This upright wall is the backbone of a truck's control box: the box hangs from it, and the electronics sit on it.

Datum: centre line, at the height of the lower supports.
- Supports: four M8 bosses, 25 mm in diameter, at ±195 mm and heights 0 and 300.
- Cable outlets of 25 mm behind it at ±120 mm, same heights.
- A sheet hood is welded round it. Inside, the hood is 476 mm wide from -87 to 338 mm, then leans in by 27° on each side to a roof at 433.
- Units with 5.5 mm holes: computer 180 x 130 at (-95, 180), safety controller 100 x 112 at (115, 180), switch 92 wide at (0, 30), router 112 wide at (0, 360).
- Junction box with 4.5 mm holes, 104 wide at (125, 68).
- Units are changed from the rear only.
- Whole box: 30 kg. 200 a year.

The box's weight and the threads for its units meet in this wall, so it is thick: S235, 6.35 mm. That gives an M5 screw at least six turns of thread in the plate itself, so no nut has to be held behind it and units come off from the rear.

The outline follows the hood's inside without a gap, so that it can be welded, and its upper corners are rounded to sit in the hood's bends. It is laser cut flat, with no folds.

Four 9 mm holes meet the bosses, and four 25 mm holes continue the cable outlets. Twelve M5 holes take the computer, safety controller, switch and router, and two M4 holes the junction box. Drilling and tapping follow the laser, and the wall is painted after it is welded to the hood.

The part in FreeCAD (millimetres):

```python
"""Box front. The origin is on the centre line, 62 mm below the lower supports; the constants give heights above the truck's floor."""

import FreeCAD as App
import Part
from FreeCAD import Vector
from math import radians, tan

T2 = 1.9
T3 = 3.04
T6 = 6.35
CLEAR = {3: 3.4, 4: 4.5, 5: 5.5, 6: 6.6, 8: 9, 10: 11, 12: 13.5, 16: 17.5}
JUNCTION_SCREWS = (0, 104)
WAY_D = 25
CROSSBAR_ZS = (1300, 1600)
BOSS_Y = 195
BOX_WAY_Y = 120
BOX_HALF = 240
BOX_LOW = 1238
BOX_CHIN = 1213
BOX_SHOULDER = 1638
BOX_TOP = 1735
BOX_SLOPE = 27
BOX_RIDGE = BOX_HALF - (BOX_TOP - BOX_SHOULDER) * tan(radians(BOX_SLOPE))
BOX_FRONT_T = T6
BOX_UNITS = {
    "computer": ((-95, 1480), (200, 150, 60), (180, 130)),
    "safety": ((115, 1480), (120, 130, 75), (100, 112)),
    "switch": ((0, 1330), (110, 80, 32), (92, 0)),
    "router": ((0, 1660), (130, 80, 32), (112, 0)),
}
BOX_JUNCTION_AT = (125, 1368)
SIDES = (-1, 1)


def grid(dx, dy):
    """The corners of a screw pattern; two points if one side is 0."""
    return sorted({(i * dx / 2 + 0, j * dy / 2 + 0) for i in SIDES for j in SIDES})


def shifted(points, by):
    """An open line of points, moved sideways to its left."""
    ways = [(Vector(*b) - Vector(*a)).normalize() for a, b in zip(points, points[1:])]
    normals = [Vector(-w.y, w.x, 0) for w in (ways[0], *ways, ways[-1])]
    return [Vector(*p) + (a + b) * (by / (1 + a.dot(b))) for p, a, b in zip(points, normals, normals[1:])]


def drill(body, d, points):
    """Plain holes, right through; the points are heights above the truck's floor."""
    holes = [Part.makeCylinder(d / 2, BOX_FRONT_T + 2, Vector(y, z - BOX_LOW, -1)) for y, z in points]
    return body.cut(holes)


BOX_SECTION = [(BOX_HALF, BOX_CHIN - BOX_LOW), (BOX_HALF, BOX_SHOULDER - BOX_LOW), (BOX_RIDGE, BOX_TOP - BOX_LOW)]
BOX_SECTION += [(-y, z) for y, z in BOX_SECTION[::-1]]
BOX_BOLTS = [(s * BOSS_Y, z) for z in CROSSBAR_ZS for s in SIDES]


def unit_screws(units):
    return [(y + a, z + b) for (y, z), _, pattern in units.values() for a, b in grid(*pattern)]


def box_wall(gap, low):
    """The room inside the hood, less a gap all round."""
    inside = shifted(BOX_SECTION, T2 + gap)
    corners = [Vector(inside[0].x, low, 0), *inside[1:-1], Vector(inside[-1].x, low, 0)]
    return Part.Face(Part.makePolygon(corners + corners[:1]))


def make_box_front():
    part = box_wall(0, BOX_CHIN - BOX_LOW).extrude(Vector(0, 0, BOX_FRONT_T))
    # the upright edges at the shoulders and the ridge; the chin stays sharp
    bends = [e for e in part.Edges if abs(e.CenterOfMass.z - BOX_FRONT_T / 2) < 1e-3 and e.CenterOfMass.y > 0]
    part = part.makeFillet(T3, bends)
    part = drill(part, CLEAR[8], BOX_BOLTS)
    part = drill(part, WAY_D, [(s * BOX_WAY_Y, z) for z in CROSSBAR_ZS for s in SIDES])
    part = drill(part, 5, unit_screws(BOX_UNITS))
    y, z = BOX_JUNCTION_AT
    return drill(part, 4, [(y + a, z + b) for a, b in grid(*JUNCTION_SCREWS[::-1])])


result = make_box_front()
Part.show(result)
```
